Once a turn, a 2.5 hole in a pulley's rim lets infrared light through to mark the reference position of a spindle. We need a holder for the lamp and its receiver, one on each side of the rim.

Places are across and up from the spindle axis, with the holder to the left; depths run forward from the body's rear face, and minus is behind it. The rim is 68.4 across and turns at depth −9.5 to 7. Its hole passes 29.5 left of the axis. The pulley's hub, 46 across, continues rearward.

The body has a pocket from 26 to 47.5 left, 22.1 wide, with its floor at depth 12 and solid aluminium below that can be tapped. A cover closes the space at depth −17. The belt passes above and below, at least 16 from the middle.

Lamp and receiver are side-looking, 4.5 wide, 5.7 long and 1.5 thick, with wires leading away to the left. Each has a domed lens 1.5 across on one broad side, its middle 1.2 from the end away from the wires. No load; some damp.

Lamp and receiver must face each other exactly, so one piece holds both. It is milled from PVC, which insulates the bare leads and minds no damp.

The fork stands 26.5 high on the pocket's floor. Its throat is 18.5 high, which leaves 1 on each side of the 16.5 rim, and its back wall is 1.8 clear of the teeth. The arms are 4 thick and 8 wide; they stop 26 from the axis, 3 short of the hub.

A channel in the outer side of each arm, 4.7 wide and 2.2 deep, takes the lamp or receiver, glued in, with its leads running out to the left. One 1.7 hole drilled through both arms lines up the light's path. It is narrower than the rim's hole and keeps stray light out.

The foot widens to 22, which fits the pocket and sets the fork's position. Two M3 screws, 15 apart, hold its 6 thick ears.

CAD program (build123d, mm):

```python
"""Sensor fork. Holds diode and phototransistor on either side of the large pulley's rim; z = 0 lies on its pocket's floor."""

from build123d import *

WHEEL_FACE = 16.5
WHEEL_GAP = 1
BEAM_R = 29.5
FORK_ARM_T, FORK_W = 4, 8
FORK_H = WHEEL_FACE + 2 * (WHEEL_GAP + FORK_ARM_T)
FORK_TIP, FORK_THROAT, FORK_BACK = -26, -36, -44
FORK_EAR_W, FORK_EAR_T, FORK_R = 22, 6, 3
FORK_SCREWS = [(-40, -7.5), (-40, 7.5)]
CHANNEL_W, CHANNEL_DEPTH, CHANNEL_START, CHANNEL_R, APERTURE_D = 4.7, 2.2, -27.4, 1.1, 1.7
CLEAR = {3: 3.4, 4: 4.5, 5: 5.5}


def rounded(*corners):
    """A polygon of (x, y, corner radius)."""
    with BuildSketch() as shape:
        Polygon(*[c[:2] for c in corners], align=None)
        for x, y, radius in corners:
            if radius:
                fillet(shape.vertices().sort_by_distance((x, y, 0))[0], radius)
    return shape.sketch


def fork_tower():
    return rounded((FORK_BACK, -FORK_W / 2, 0), (FORK_TIP, -FORK_W / 2, 1), (FORK_TIP, FORK_W / 2, 1), (FORK_BACK, FORK_W / 2, 0))


def fork_foot():
    w, e = FORK_W / 2, FORK_EAR_W / 2
    return rounded((FORK_BACK, -e, FORK_R), (FORK_THROAT, -e, FORK_R), (FORK_THROAT, -w, FORK_R + 0.5), (FORK_TIP, -w, 1), (FORK_TIP, w, 1), (FORK_THROAT, w, FORK_R + 0.5), (FORK_THROAT, e, FORK_R), (FORK_BACK, e, FORK_R))


def fork_channel():
    w = CHANNEL_W / 2
    return rounded((FORK_BACK - 3, -w, 0), (CHANNEL_START, -w, CHANNEL_R), (CHANNEL_START, w, CHANNEL_R), (FORK_BACK - 3, w, 0))


with BuildPart() as fork:
    extrude(fork_foot(), amount=FORK_EAR_T)
    extrude(fork_tower(), amount=FORK_H)
    with Locations((FORK_THROAT, 0, FORK_H / 2)):
        Box(FORK_TIP - FORK_THROAT, FORK_EAR_W, FORK_H - 2 * FORK_ARM_T, align=(Align.MIN, Align.CENTER, Align.CENTER), mode=Mode.SUBTRACT)
    with BuildSketch(Plane.XY, Plane.XY.offset(FORK_H - CHANNEL_DEPTH)):
        add(fork_channel())
    extrude(amount=CHANNEL_DEPTH, mode=Mode.SUBTRACT)
    with Locations((-BEAM_R, 0)):
        Hole(APERTURE_D / 2)
    with Locations(*FORK_SCREWS):
        Hole(CLEAR[3] / 2)

result = fork.part
```
